Subject: tipping bed for a toy truck, green, 300,000 a year. Datum in mm: x from the middle, y rearward from the front axle, z from the floor.

- Pivot: two springy ears with 2.4 eyes at y 36, z 13.6; outer faces at x ±6.89, radius 2.65. The bed snaps in from above. The ears belong to two side plates at x ±5.6 to 6.9, whose tops at z 14.85 run forward to y 25.2 and may take a hand's push.
- Travel 0 to 45 degrees. Lowered, it rests at z 14.8 on a box at y 7.7 to 14.8. Tipped, it may stop against a wall at y 30.1, reachable at x ±7.0 to 8.75 and z 7.0 to 9.5, with 0.34 N m.
- Two 30 degree pips, crests at x ±3.33, y 34.0, z 8.8, are there to hold it at both ends. They stand on the sides of a beam that is x ±2.8 wide, tops out at z 14.4 and ends at y 35.4.
- Rear tyres reach z 14.3, outside x 11.8.
- The roof piece sits at z 25.5, with 3.0 sockets at x ±5, y 3.1 that spring open in y. Below it, the front bodywork tops out at z 23.8 and ends at y 9.0, and the cab stands outside x 8.6 up to y 3.3.

A child may lean on the bed or on the roof piece with 50 N. No side slides, please.

With no slides allowed, every feature must draw straight up or down. The sides flare by 9 degrees, which frees their panels and ribs. Slots in the floor let the core reach the pivot studs and make room for the ears. ABS is tough enough for the snaps, and injection moulding forms them with the bed.

The 2.2 studs reach 0.75 into the eyes and are bevelled below to ride over the ears. Below each hinge cheek, a horn meets the wall 4.7 to 6.2 under the pivot. The stop moment gives 340 / 5.45 = 62 N, shared by two horns.

Two leaves, 3.6 wide, hang beside the pips. They bend by 0.35 in mid-travel and stay partly bent at both ends, pressing the bed against its stops.

In front, a 1.5 thick shelf carries the roof piece on two oval pegs. It is narrow beside the cab and widens behind it to spread the load. With the bed lowered, a hand on the roof piece can bend the shelf at its pegs by only 24.0 - 23.8 = 0.2 before it lies on the front bodywork.

The part in CadQuery (millimetres):

```python
"""Bed. The dump bed, open at the rear, with hinge cheeks below and a shelf for the canopy in front."""

from math import cos, radians, sin, tan
import cadquery as cq

DRAFT = 1  # degrees, on show faces and deep cores
CORE_DRAFT = 2  # degrees, in pockets
SHUT_DRAFT = 3  # degrees, where the mould's halves shut on each other
CORNER_R = 0.5  # upright inside corners
ROOT_R = 0.35  # where a wall or boss meets its floor
EDGE = 0.35  # the chamfer on the bodywork
GAP = 0.1  # between faces that must not touch
REACH = 50  # far enough to pass through the whole truck
SOCKET_D = 3.0
GRIP = 0.14  # interference across a peg's root; the draft leaves 0.09 at its tip
PEG_LENGTH = 3.0
PEG_DRAFT = 0.5
LEAD_IN = 0.3
WHEEL_D = 14.3
AXLE_Z = WHEEL_D / 2
FRAME_TOP, FRAME_HALF = 14.8, 7.0
WEB_Y = (28.7, 30.1)
PIVOT_Y, PIVOT_Z = 36.0, 13.6
TIP_ANGLE = 45
EYE_D, STUD_PLAY = 2.4, 0.2
STUD_D, STUD_REACH, STUD_CHAMFER = EYE_D - STUD_PLAY, 0.75, 0.1  # reach: into the eye, whose wall is square all round
EAR_R = 2.65
STUD_LEAD_IN = (0.6, 1.0)
HORN_REACH, HORN_FRONT, HORN_TOE = (4.7, 6.2), 33.3, 0.7  # reach: how far below the pivot its foot lies on the wall
HORN_ROOT_R = 1.0
FOOT_LEAD_IN = (0.5, 0.6)  # across and up, inside the feet of horns and leaves
LEAF_X, LEAF_WIDTH, LEAF_FOOT, LEAF_EDGE_R = (2.85, 4.15), 3.6, 7.5, 0.25
BACK_WALL_FRONT = 3.85
BED_HALF, BED_TOP, BED_Y = 16.45, 24.0, (9.1, 41.1)  # at the rim
BED_FLARE, BED_FRONT_RAKE = 9, 4  # degrees
RIM_WIDTH, RIM_FOOT = 2.05, 22.2
PANEL_INSET, RIB_INSET = 0.85, 0.2
BED_BOTTOM, RIB_BOTTOM, BED_CHAMFER = 15.3, 14.95, 0.6
RAMP_Y, RAMP_RISE = 32.5, 0.8
BED_RIBS_Y, BED_RIB_WIDTH = (20.35, 31.25), 2.5
FRONT_POST_Y, REAR_POST_Y = 12.0, 38.1
FLOOR_Z, LIP_Y, LIP_Z = 17.4, 39.0, 17.8
FLOOR_FRONT_Z, HEADBOARD = 16.6, 1.5
FLOOR_SLOT_X, FLOOR_SLOT_REAR = (4.6, 7.25), 37.9
CHEEK_X, CHEEK_Y, CHEEK_FOOT = (7.0, 8.65), (24.3, 38.7), 12.25
SHELF_HALF, SHELF_FRONT = (8.0, 12.5), -1.0  # beside the cab, and where it joins the headboard
CANOPY_PEGS = [(x, 3.1) for x in (-5, 5)]
CREASE_Z = 25.5
SIDES = (-1, 1)


def lean(height, angle=DRAFT):
    """How far a face at that angle leans over a height."""
    return height * tan(radians(angle))


def across(half, middle=0):
    return middle - half, middle + half


def inside(span, wall):
    return span[0] + wall, span[1] - wall


def both_sides(points):
    """The points of one half, followed by their mirror images."""
    return points + [(-u, v) for u, v in reversed(points)]


def front_profile(points):
    """A profile of x and z, extruded rearward from y = 0."""
    return cq.Workplane("XZ").polyline(points).close().extrude(-REACH)


def side_profile(points):
    """A profile of y and z, extruded to both sides."""
    return cq.Workplane("YZ").polyline(points).close().extrude(REACH, both=True)


def rectangle(x, y, z, radius=0):
    """A sketch that spans x and y at a height."""
    sketch = cq.Sketch().rect(abs(x[1] - x[0]), abs(y[1] - y[0]))
    if radius:
        sketch = sketch.vertices().fillet(radius)
    return sketch.moved(cq.Location((sum(x) / 2, sum(y) / 2, z)))


def block(x, y, z, draft=DRAFT, radius=0):
    """A drafted block that is x by y at z[0] and narrows toward z[1]."""
    shrink = lean(abs(z[1] - z[0]), draft)
    wide = rectangle(x, y, z[0], radius and radius + shrink)
    narrow = rectangle(inside(sorted(x), shrink), inside(sorted(y), shrink), z[1], radius)
    return cq.Workplane().placeSketch(wide, narrow).loft(ruled=True)


def bevel(x, z, lead_in):
    """The wedge that bevels a foot at x and z on its -x side; it is long in y."""
    width, height = lead_in
    return front_profile([(x + 1.5 * width, z - height / 2), (x - width / 2, z + 1.5 * height), (x - width / 2, z - height / 2)])


def peg(turn=0):
    """An oval peg along z, with a lead-in. It grips along x, or along y if turned by 90."""
    return (
        cq.Workplane()
        .slot2D(SOCKET_D + GRIP, SOCKET_D - 2 * GAP, turn)
        .extrude(PEG_LENGTH, taper=PEG_DRAFT)
        .faces(">Z")
        .edges()
        .chamfer(LEAD_IN)
    )


def plate_face(z):
    """The x of the left side plate's outer face at a height."""
    return FRAME_HALF - lean(z - AXLE_Z)


def leaf_face(z):
    """The x of the left leaf's inner face at a height."""
    return LEAF_X[0] + lean(BED_BOTTOM + RAMP_RISE - z)


def bed_half(z, inset=0):
    """Half the bed's width at a height, on a face that lies inset inside the rim."""
    return BED_HALF - inset - lean(BED_TOP - z, BED_FLARE)


def bed_hull(inset, bottom):
    """The bed's flared outside at one depth of its relief; the underside ramps up toward the tail."""
    sections = []
    for y, z in ((BED_Y[0], bottom), (RAMP_Y, bottom), (BED_Y[1], bottom + RAMP_RISE)):
        knee = z + BED_CHAMFER
        flank = [(bed_half(knee, inset) - BED_CHAMFER, z), (bed_half(knee, inset), knee), (bed_half(BED_TOP, inset), BED_TOP)]
        sections.append(cq.Wire.makePolygon([cq.Vector(u, y, v) for u, v in both_sides(flank)], close=True))
    return cq.Workplane(obj=cq.Solid.makeLoft(sections, True))


def bed_ends():
    """The slice between the bed's raked front and rear faces."""
    y0, y1 = BED_Y
    return side_profile([(y0, BED_TOP), (y0 + lean(BED_TOP, BED_FRONT_RAKE), 0), (y1 - lean(BED_TOP, SHUT_DRAFT), 0), (y1, BED_TOP)])


def load_room():
    """The bed's inside, with a chamfer along the rim and a lip at the floor's rear edge."""
    head, under_rim = BED_Y[0] + HEADBOARD, BED_TOP - EDGE
    walls = [(bed_half(z, RIM_WIDTH), z) for z in (BED_BOTTOM, under_rim)] + [(bed_half(BED_TOP, RIM_WIDTH) + EDGE, BED_TOP)]
    floor = [(head, BED_TOP), (head + lean(BED_TOP - FLOOR_FRONT_Z, BED_FRONT_RAKE), FLOOR_FRONT_Z), (RAMP_Y, FLOOR_FRONT_Z),
             (LIP_Y - EDGE / 2, FLOOR_Z), (LIP_Y, LIP_Z), (REACH, LIP_Z), (REACH, BED_TOP)]
    return (
        front_profile(both_sides(walls))
        .intersect(side_profile(floor))
        .edges()
        .filter(lambda e: e.Center().z < BED_TOP - 1 and e.Center().y < RAMP_Y - 1)
        .fillet(ROOT_R)
    )


def floor_slots():
    """Two slots in the floor. The chassis ears stand in them, and the mould reaches the studs through them."""
    (x0, x1), draw = FLOOR_SLOT_X, lean(FLOOR_Z - PIVOT_Z, SHUT_DRAFT)
    y = (PIVOT_Y - EAR_R + EDGE, FLOOR_SLOT_REAR - draw / 2)
    return [block((way * (x0 + draw), way * (x1 - draw)), y, (PIVOT_Z, LIP_Z), -SHUT_DRAFT) for way in SIDES]


def cheek():
    """The left hinge cheek with its stop horn, whose sloping foot stands upright on the cross wall when the bed is fully tipped."""
    c, s, top = cos(radians(TIP_ANGLE)), sin(radians(TIP_ANGLE)), BED_BOTTOM + RAMP_RISE
    foot = []
    for down in HORN_REACH:
        ahead = PIVOT_Y - WEB_Y[1] + lean(PIVOT_Z - down - AXLE_Z)
        foot.append((PIVOT_Y - ahead * c + down * s, PIVOT_Z - ahead * s - down * c))
    heel, toe = foot
    profile = [(0, top), (0, CHEEK_FOOT), (HORN_FRONT, CHEEK_FOOT), heel, toe, (toe[0] + HORN_TOE, toe[1]),
               (CHEEK_Y[1] - EDGE, CHEEK_FOOT), (REACH, CHEEK_FOOT), (REACH, top)]
    return (
        block(CHEEK_X, CHEEK_Y, (top, 0))
        .intersect(side_profile(profile))
        .edges("|X")
        .edges(cq.selectors.NearestToPointSelector((sum(CHEEK_X) / 2, HORN_FRONT, CHEEK_FOOT)))
        .fillet(HORN_ROOT_R)
        .cut(bevel(CHEEK_X[0] + lean(top - toe[1]), toe[1], FOOT_LEAD_IN))
    )


def pivot_stud():
    """The left pivot stud. Its underside is bevelled to ride over the ear; its top and rear stay square."""
    tip = plate_face(PIVOT_Z) - STUD_REACH
    return (
        cq.Workplane("YZ", origin=(tip, PIVOT_Y, PIVOT_Z))
        .circle(STUD_D / 2)
        .extrude(sum(CHEEK_X) / 2 - tip)
        .faces("<X")
        .edges()
        .chamfer(STUD_CHAMFER)
        .cut(bevel(tip, PIVOT_Z - STUD_D / 2, STUD_LEAD_IN))
    )


def brake_leaf():
    """The left brake leaf, with a bevel inside its foot that leads it onto the beam."""
    y = across(LEAF_WIDTH / 2 + lean(BED_BOTTOM - LEAF_FOOT), PIVOT_Y)
    leaf = block(LEAF_X, y, (BED_BOTTOM + RAMP_RISE, LEAF_FOOT), radius=LEAF_EDGE_R)
    return leaf.cut(bevel(leaf_face(LEAF_FOOT), LEAF_FOOT, FOOT_LEAD_IN))


def at_leaf_root(edge):
    """Whether an edge lies where a brake leaf meets the floor."""
    x, y, z = edge.Center().toTuple()
    return LEAF_X[0] - GAP < abs(x) < LEAF_X[1] + GAP and abs(y - PIVOT_Y) < LEAF_WIDTH / 2 + EDGE and BED_BOTTOM < z < BED_BOTTOM + RAMP_RISE


# Panels, then the ribs and rear posts, then the rim with the front posts
bed = bed_hull(PANEL_INSET, BED_BOTTOM)
for span in [across(BED_RIB_WIDTH / 2, y) for y in BED_RIBS_Y] + [(REAR_POST_Y, REACH)]:
    bed = bed.union(bed_hull(RIB_INSET, RIB_BOTTOM).intersect(block(across(REACH), span, (BED_TOP, 0))))
frame = [(0, BED_TOP), (0, FRAME_TOP), (FRONT_POST_Y - lean(RIM_FOOT - FRAME_TOP), FRAME_TOP), (FRONT_POST_Y, RIM_FOOT), (REACH, RIM_FOOT), (REACH, BED_TOP)]
bed = bed.union(bed_hull(0, FRAME_TOP).intersect(side_profile(frame)))
bed = bed.intersect(bed_ends()).cut(load_room())

# Hinge cheeks
left = cheek()
bed = bed.union(left).union(left.mirror("YZ"))
for slot in floor_slots():
    bed = bed.cut(slot)

# Pivot studs and brake leaves
for left in (pivot_stud(), brake_leaf()):
    bed = bed.union(left).union(left.mirror("YZ"))
bed = bed.edges().filter(at_leaf_root).fillet(ROOT_R)

# Shelf and pegs for the canopy; the shelf widens behind the cab to spread a push on the canopy
narrow, wide = SHELF_HALF
corners = both_sides([(narrow, SHELF_FRONT), (narrow, BACK_WALL_FRONT), (wide, BACK_WALL_FRONT + wide - narrow), (wide, BED_Y[0] + HEADBOARD)])
shelf = cq.Sketch().face(cq.Wire.makePolygon([cq.Vector(x, y, 0) for x, y in corners], close=True)).vertices().fillet(CORNER_R)
bed = bed.union(cq.Workplane(origin=(0, 0, BED_TOP)).placeSketch(shelf).extrude(CREASE_Z - BED_TOP, taper=CORE_DRAFT))
for x, y in CANOPY_PEGS:
    bed = bed.union(peg(90).translate((x, y, CREASE_Z)))

result = bed
```
